Joins a tie rod's eye to a forked crank in the balancing linkage of a hospital stand. Measured from the outer face of the fork's thick cheek:
- thick cheek from 0 to 26, gap to 39.4, thin cheek to 47.4; both cheeks reamed 14.99
- in the gap, the inner ring of a needle bearing, 15 bore and 13 wide, which must not turn on the pin
- 9 mm free outside the thick cheek, 5 mm outside the thin one
- on one of the two cranks, a hub that rises beside the pin from the thick cheek's outer face, 10 from the pin's axis

The rod pulls with 6.5 kN at most, square to the pin, and swings slowly. The pin must bear eight times that, and must not wander out either way. It is fitted once, from the thick cheek's side. Two per stand, 120 a year.

Bending decides the steel. The thin cheek takes about 4.2 kN, its middle 10.7 from the load's; with the load spread over the 13 mm ring, the moment is some 35 N m. On a 15 mm pin that is 107 N/mm², or about 850 at eight times the pull. Plain carbon steel wouldn't bear that, so the pin is 42CrMo4, hardened and tempered to at least 1,000 N/mm².

It is turned, then ground to 15.01, which presses it into the cheeks and the bearing's ring. A head 18 across and 3 thick stops it at the thick cheek. Under the head the shank has a relief, 2 wide and 0.2 deep, because no grinding wheel leaves a sharp corner: a radius of 0.3 would hold the head off the cheek, and the circlip has only 0.2 to spare. The relief's own corner may be rounded by up to 0.4, which holds the head off by less than 0.1. It lies at the thick cheek's outer end, where the pin hardly bends. At the far end, just outside the thin cheek, a groove 14.3 across takes a standard circlip. The groove lies beyond the loaded length, so it doesn't weaken the pin. The end stands out 3.2, within the 5 that are free.

The model, in CadQuery:

```python
"""Crank pin. z runs from the circlip's end to the head; the thick cheek's outer face lies at z = 172."""

import cadquery as cq

EYE_BEARING = (15, 28, 13, 20)
LEAD_IN = 0.5
TIGHT = 0.012
CRANK_Z = (146, 172)
FORK_Z = (124.6, 132.6)
CLIP_GROOVE = (14.3, 1.1)
HEAD_RELIEF = (2, 0.2)  # width and depth of the grinding wheel's run-out under the head

CLIP_Z = FORK_Z[0] - 0.1 - CLIP_GROOVE[1]
PIN_RADIUS = (EYE_BEARING[0] + TIGHT) / 2
HEAD_RADIUS = 18 / 2

# (radius, z) from the circlip's end up to the head
CRANK_PIN = [
    (0, CLIP_Z - 2),
    (PIN_RADIUS - LEAD_IN, CLIP_Z - 2),
    (PIN_RADIUS, CLIP_Z - 2 + LEAD_IN),
    (PIN_RADIUS, CLIP_Z),
    (CLIP_GROOVE[0] / 2, CLIP_Z),
    (CLIP_GROOVE[0] / 2, CLIP_Z + CLIP_GROOVE[1]),
    (PIN_RADIUS, CLIP_Z + CLIP_GROOVE[1]),
    (PIN_RADIUS, CRANK_Z[1] - HEAD_RELIEF[0]),
    (PIN_RADIUS - HEAD_RELIEF[1], CRANK_Z[1] - HEAD_RELIEF[0]),
    (PIN_RADIUS - HEAD_RELIEF[1], CRANK_Z[1]),
    (HEAD_RADIUS - LEAD_IN, CRANK_Z[1]),
    (HEAD_RADIUS, CRANK_Z[1] + LEAD_IN),
    (HEAD_RADIUS, CRANK_Z[1] + 3 - LEAD_IN),
    (HEAD_RADIUS - LEAD_IN, CRANK_Z[1] + 3),
    (0, CRANK_Z[1] + 3),
]

result = cq.Workplane("XZ").polyline(CRANK_PIN).close().revolve(360, (0, 0, 0), (0, 1, 0))
```
